- Turns compressed air into a pull on a valve's stem.
- Datum: the face that rests on the stem's collar, z = 0; air presses on the opposite face.
- Stem: 7.98 mm, with a hexagon collar 11 mm across flats at z = 0 and a circlip at z = 5.5.
- Cylinder: anodised aluminium, bore 44 mm; its floor is at z = 7 with the valve shut.
- Stroke: 9 mm, away from the floor.
- The stem's guides let the rim stray 0.15 mm at most.
- Seals: O-rings 39 × 2.5 against the bore and 8 × 1.5 against the stem, with PFPE grease.
- Air at 4 to 8 bar gauge, 1,176 N at most; low friction is wanted.
- 2 million cycles; 5,000 pieces a year.

A plain disc does this job, turned from 6061-T6 bar. Rim, hub bore and both grooves come from one chucking, so the seals run concentric.

The thickness, 5.5 mm, fills the space between collar and circlip. The rim is 43.5 mm across, leaving 0.25 mm all round. The guides allow 0.15, so metal never touches the anodised bore.

The rim groove is 3.1 mm wide with its floor at 39.6 mm. That squeezes the 2.5 mm cord by 12%, light enough for a sliding seal, and leaves lands of 1.2 mm. The hub groove, 10.6 mm across and 2 mm wide, squeezes its cord 13% on the stem. Both lie at mid-thickness, so the disc is the same from either side and cannot be fitted the wrong way round. Edges are chamfered 0.3 mm to spare the O-rings.

The model, in CadQuery:

```python
"""Piston."""

import cadquery as cq

BREAK = 0.3  # on turned edges
BORE_D = 44
GLAND_D = 10.6
GLAND_W = 2
STEM_D = 8
PISTON_D = BORE_D - 0.5
PISTON_T = 5.5
PISTON_BORE = STEM_D
RIM_GROOVE_D, RIM_GROOVE_W = 39.6, 3.1  # squeezes the piston O-ring 12%

mid_plane = cq.Workplane("XY", origin=(0, 0, PISTON_T / 2))
rim_groove = (
    mid_plane.circle(BORE_D / 2)
    .circle(RIM_GROOVE_D / 2)
    .extrude(RIM_GROOVE_W / 2, both=True)
)
gland = mid_plane.circle(GLAND_D / 2).extrude(GLAND_W / 2, both=True)

piston = (
    cq.Workplane("XY")
    .circle(PISTON_D / 2)
    .circle(PISTON_BORE / 2)
    .extrude(PISTON_T)
    .edges("%CIRCLE")
    .chamfer(BREAK)
    .cut(rim_groove)
    .cut(gland)
)

result = piston
```
